We need the rear housing of a servo motor: it closes the frame, houses a brake and locates the rear bearing. Datum: the seam with the frame, and the axis; millimetres rearward; seen from the rear, angles run anticlockwise from the horizontal.

- Frame: 60 square with relieved corners, 56 H7 bore, O-ring of 1 mm cord. M3 x 35 screws at (16.8, 26.7) and its quarter-turns must enter the frame by 5.7.
- Brake: 50 across, 49.95 over its rear 9, from 0.3 to 26.5; three M2.5 at radius 22.7 (30, 150, 270°), 2 mm dowel at 240°. It holds up to 2.3 N m.
- Bearing 28 x 8 from 28; 69 N radial, 158 N axial. A 38 mm retainer clamps it: M2.5 at radius 16.5 (90, 205, 335°).
- Encoder holder: M2 at radius 16.7 (35, 145, 270°).
- Cover at 33.3, sealed by a flat foam gasket: M2.5 at radius 25.6 (20, 160, 225, 315°).

IP65; 100,000 a year.

Die-cast A380 suits this shape, with both ends turned and the flats milled to 60 mm.

The spigot fits the frame's bore, and its groove squeezes the 1 mm cord to 0.75. Behind the groove about 1.2 mm of wall remains. The brake's bore starts at 52.2 mm and tapers; only the last 1.5 mm is 50 mm, so the brake slides in freely and is centred at the end.

The bearing's seat is 7.8 mm deep. The ring therefore stands 0.2 mm out, and the retainer clamps the ring and not the housing. A recess of 38.2 mm locates the retainer.

The tie screws lie in channels open to the corner reliefs, which widen toward the seam, so the die draws them without cores. Their heads sit 4 mm below the rear face, which gives the 5.7 mm of thread in the frame. Pockets between the screw bosses thin the end wall.

The part in CadQuery (millimetres):

```python
"""Rear bracket."""

import math
import cadquery as cq

SQUARE = 60
LEAD_IN, EDGE_BREAK = 0.5, 0.3
RELIEF, RELIEF_HOLLOW, RELIEF_EDGE = 20, 5, 2  # corner reliefs, in line with the frame's
SEAM_X = 67.5
REAR_X = 100.8
TIE_POINTS = [(-26.7, 16.8), (16.8, 26.7), (26.7, -16.8), (-16.8, -26.7)]
TIE_WAYS = (135, 45, -45, -135)
TIE_SEAT_D = 7
TIE_SEAT_DEEP = 4
TIE_CHANNEL_W = 3.4
THREAD = {2: (0.4, 1.6, 2.4), 2.5: (0.45, 2.05, 2.9), 3: (0.5, 2.5, 3.4)}
COVER_TAP = 5.2
RETAINER_TAP = 5.4
HOLDER_TAP = 5
REAR_BEARING = (12, 28, 8, 17.1)
REAR_BEARING_X = 95.5
RETAINER_X = REAR_BEARING_X + REAR_BEARING[2]
BEARING_NIP = 0.2  # the rear bearing stands so far out of its seat, and the retainer clamps it
RECESS_X = RETAINER_X - BEARING_NIP
STATOR_D = 56
BRAKE_D = 50
BRAKE_FLOOR_X = 94
BRAKE_SCREW_R = 22.7
BRAKE_SCREW_ANGLES = (30, 150, 270)
BRAKE_DOWEL = (2, 6)
BRAKE_DOWEL_ANGLE = 240
BRACKET_L = REAR_X - SEAM_X
BRACKET_DRAFT, FLAT_STOCK = 0.8, 0.7
SPIGOT_L, SPIGOT_PLAY, BRACKET_BORE, BRACKET_BORE_DRAFT = 3.5, 0.03, 52.2, 1.3
ORING_GROOVE_W = 1.5
ORING_GROOVE_DEEP = 0.75
ORING_LAND = 1
REGISTER_L = 1.5
SHOULDER_HOLE = 24
REAR_BOSS_D, RECESS_D, RECESS_DEEP = 40, 38.2, 1.2
WALL_POCKETS, WALL_POCKET_R, WALL_POCKET_W, WALL_POCKET_DEEP = ((48, 84), (176, 33), (331, 33)), 21.5, 4.4, 3.3
LOBE_CORE_POINTS, LOBE_CORE_D, LOBE_CORE_DEEP = [(-25.4, -15), (-15, 25.4), (25.4, 15), (15, -25.4)], 4, 12
RETAINER_SCREW_R, RETAINER_ANGLES = 16.5, (90, 205, 335)
HOLDER_SCREW_R = 16.7
HOLDER_ANGLES = (35, 145, 270)
COVER_SCREW_R = 25.6
COVER_SCREW_ANGLES = (20, 160, 225, 315)


def tan(degrees):
    return math.tan(math.radians(degrees))


def polar(radius, degrees):
    return radius * math.cos(math.radians(degrees)), radius * math.sin(math.radians(degrees))


def circle_of(radius, angles):
    return [polar(radius, angle) for angle in angles]


def outline(points):
    """A closed polygon on XZ; its points are (radius, z), ready to revolve."""
    return cq.Workplane("XZ").polyline(points).close()


def drilled_depth(size, thread):
    """The tap drill runs one and a half pitches past the thread."""
    return thread + 1.5 * THREAD[size][0]


def tapped_hole(size, thread):
    """Half section of a blind tapped hole whose mouth is at z = 0."""
    core, floor = THREAD[size][1] / 2, drilled_depth(size, thread)
    return [(0, 0), (size / 2, 0), (size / 2, -thread), (core, -thread), (core, -floor), (0, -floor - core * tan(20))]


def solid_of(points):
    return outline(points).revolve(360, (0, 0, 0), (0, 1, 0))


def body_outline(z, inset=0, flats=0):
    """The body's cross section: a square with relieved corners, inset all round, with stock on its flats."""
    a, b = SQUARE / 2 + flats - inset, RELIEF - inset
    points = [(a, -b), (a, b), (b, b), (b, a), (-b, a), (-b, b), (-a, b), (-a, -b), (-b, -b), (-b, -a), (b, -a), (b, -b)]
    section = cq.Wire.makePolygon([cq.Vector(x, y, z) for x, y in points], close=True)
    section = section.fillet2D(RELIEF_EDGE - inset, [v for v in section.Vertices() if max(abs(v.X), abs(v.Y)) > RELIEF + 1])
    return section.fillet2D(RELIEF_HOLLOW + inset, [v for v in section.Vertices() if abs(abs(v.X) - abs(v.Y)) < 0.01])


BRACKET_FLOOR = BRAKE_FLOOR_X - SEAM_X
BRACKET_RECESS = RECESS_X - SEAM_X
BRACKET_TOP = BRACKET_RECESS + RECESS_DEEP
SPIGOT_R = (STATOR_D - SPIGOT_PLAY) / 2
REGISTER_R = BRAKE_D / 2
BRACKET_BORE_END = BRACKET_BORE / 2 - (SPIGOT_L + BRACKET_FLOOR - REGISTER_L) * tan(BRACKET_BORE_DRAFT)
SPIGOT_PROFILE = [(SPIGOT_R - EDGE_BREAK, -SPIGOT_L), (SPIGOT_R, LEAD_IN - SPIGOT_L), (SPIGOT_R, 0)]
REGISTER_PROFILE = [(REGISTER_R + EDGE_BREAK, BRACKET_FLOOR - REGISTER_L), (REGISTER_R, BRACKET_FLOOR - REGISTER_L + EDGE_BREAK), (REGISTER_R, BRACKET_FLOOR)]
REAR_SEAT_PROFILE = [(RECESS_D / 2, BRACKET_TOP), (RECESS_D / 2, BRACKET_RECESS), (REAR_BEARING[1] / 2 + EDGE_BREAK, BRACKET_RECESS), (REAR_BEARING[1] / 2, BRACKET_RECESS - EDGE_BREAK),
                     (REAR_BEARING[1] / 2, REAR_BEARING_X - SEAM_X), (SHOULDER_HOLE / 2, REAR_BEARING_X - SEAM_X), (SHOULDER_HOLE / 2, BRACKET_FLOOR)]
REAR_BOSS_PROFILE = [(REAR_BOSS_D / 2 - EDGE_BREAK, BRACKET_TOP), (REAR_BOSS_D / 2, BRACKET_TOP - EDGE_BREAK), (REAR_BOSS_D / 2, BRACKET_L)]
BRAKE_SCREW_POINTS = circle_of(BRAKE_SCREW_R, BRAKE_SCREW_ANGLES)
COVER_SCREW_POINTS = circle_of(COVER_SCREW_R, COVER_SCREW_ANGLES)
BRAKE_DOWEL_POINT = polar(BRAKE_SCREW_R, BRAKE_DOWEL_ANGLE)
RETAINER_POINTS = circle_of(RETAINER_SCREW_R, RETAINER_ANGLES)
HOLDER_POINTS = circle_of(HOLDER_SCREW_R, HOLDER_ANGLES)


def bracket_skin(front=0, rear=BRACKET_L):
    """The rear bracket's outside as it is cast, before its four flats are milled."""
    sections = [body_outline(z, z * tan(BRACKET_DRAFT), FLAT_STOCK) for z in (front, rear)]
    return cq.Workplane(obj=cq.Solid.makeLoft(sections, True))


def wall_pockets():
    """The cored pockets between the screw bosses of the bracket's end wall."""
    draft, rounding = 6, 0.8
    bottom, top = BRACKET_FLOOR - 1, BRACKET_FLOOR + WALL_POCKET_DEEP
    wide = WALL_POCKET_W / 2
    narrow = wide - (top - bottom) * tan(draft)
    setback = rounding * tan((90 - draft) / 2)  # from the sharp corner to the ends of its rounding
    along, down = polar(setback, 90 - draft)
    side_x, side_z, flat_x = narrow + along, top - down, narrow - setback

    end_cap = (
        cq.Workplane("XZ")
        .moveTo(0, bottom)
        .lineTo(wide, bottom)
        .lineTo(side_x, side_z)
        .tangentArcPoint((flat_x, top), relative=False)
        .lineTo(0, top)
        .close()
        .revolve(180, (0, 0, 0), (0, 1, 0))
    )
    start_cap = end_cap.rotate((0, 0, 0), (0, 0, 1), 180).translate((WALL_POCKET_R, 0, 0))
    end_cap = end_cap.translate((WALL_POCKET_R, 0, 0))

    pockets = cq.Workplane("XY")
    for start, span in WALL_POCKETS:
        pocket = (
            cq.Workplane("XZ")
            .moveTo(WALL_POCKET_R - wide, bottom)
            .lineTo(WALL_POCKET_R + wide, bottom)
            .lineTo(WALL_POCKET_R + side_x, side_z)
            .tangentArcPoint((WALL_POCKET_R + flat_x, top), relative=False)
            .lineTo(WALL_POCKET_R - flat_x, top)
            .tangentArcPoint((WALL_POCKET_R - side_x, side_z), relative=False)
            .close()
            .revolve(span, (0, 0, 0), (0, 1, 0))
            .union(start_cap)
            .union(end_cap.rotate((0, 0, 0), (0, 0, 1), span))
        )
        pockets.add(pocket.rotate((0, 0, 0), (0, 0, 1), start))
    return pockets


def lobe_cores():
    """Cored holes in the four lobes that carry no tie screw; the gasket covers them."""
    core = cq.Solid.makeCone(LOBE_CORE_D / 2 - (LOBE_CORE_DEEP + 1) * tan(2), LOBE_CORE_D / 2, LOBE_CORE_DEEP + 1)
    return (
        cq.Workplane("XY", origin=(0, 0, BRACKET_L - LOBE_CORE_DEEP))
        .pushPoints(LOBE_CORE_POINTS)
        .eachpoint(lambda loc: core.moved(loc))
    )


def tie_notches(z, width=TIE_SEAT_D):
    """Four corners are notched for the tie screws' heads."""
    notches = cq.Workplane("XY", origin=(0, 0, z))
    for (x, y), way in zip(TIE_POINTS, TIE_WAYS):
        dx, dy = polar(3, way)
        notches = notches.moveTo(x + dx, y + dy).slot2D(6 + width, width, way)
    return notches


def tie_channels():
    """The tie screws lie in cast channels, which are open to the corner reliefs and widen toward the seam."""
    seat = BRACKET_L - TIE_SEAT_DEEP
    length = seat + 2
    seam_width = TIE_CHANNEL_W + 2 * length * tan(BRACKET_DRAFT)
    channels = cq.Workplane("XY")
    for (x, y), way in zip(TIE_POINTS, TIE_WAYS):
        dx, dy = polar(2, way - 45)
        sections = [
            cq.Workplane("XY", origin=(x + dx, y + dy, z)).slot2D(4 + width, width, way - 45).val()
            for z, width in ((seat + 0.5 - length, seam_width), (seat + 0.5, TIE_CHANNEL_W))
        ]
        channels.add(cq.Solid.makeLoft(sections, True))
    return channels


bracket = (
    bracket_skin()
    .intersect(cq.Workplane("XY").box(SQUARE, SQUARE, BRACKET_L, centered=(True, True, False)))
    .union(solid_of([(0, -SPIGOT_L), *SPIGOT_PROFILE, (0, 0)]))
    .union(solid_of([(0, BRACKET_TOP), *REAR_BOSS_PROFILE, (0, BRACKET_L)]))
)
oring_groove = (
    cq.Workplane("XY", origin=(0, 0, -ORING_LAND))
    .circle(STATOR_D / 2)
    .circle(STATOR_D / 2 - ORING_GROOVE_DEEP)
    .extrude(-ORING_GROOVE_W)
)
bore = solid_of([(0, -SPIGOT_L), (BRACKET_BORE / 2, -SPIGOT_L), (BRACKET_BORE_END, BRACKET_FLOOR - REGISTER_L), *REGISTER_PROFILE,
                 *REAR_SEAT_PROFILE[::-1], (0, BRACKET_TOP)])
bracket = (
    bracket.cut(oring_groove)
    .cut(bore)
    .cut(wall_pockets())
    .cut(lobe_cores())
    .cut(tie_notches(BRACKET_L).extrude(-TIE_SEAT_DEEP))
    .cut(tie_channels())
)
for points, size in ((BRAKE_SCREW_POINTS, 2.5), ([BRAKE_DOWEL_POINT], BRAKE_DOWEL[0] + 0.2)):
    holes = cq.Workplane("XY", origin=(0, 0, BRACKET_FLOOR)).pushPoints(points).circle(size / 2).extrude(BRACKET_L - BRACKET_FLOOR)
    bracket = bracket.cut(holes)
for points, face, size, thread in ((COVER_SCREW_POINTS, BRACKET_L, 2.5, COVER_TAP), (RETAINER_POINTS, BRACKET_RECESS, 2.5, RETAINER_TAP), (HOLDER_POINTS, BRACKET_RECESS, 2, HOLDER_TAP)):
    hole = solid_of(tapped_hole(size, thread))
    for x, y in points:
        bracket = bracket.cut(hole.translate((x, y, face)))

result = bracket
```
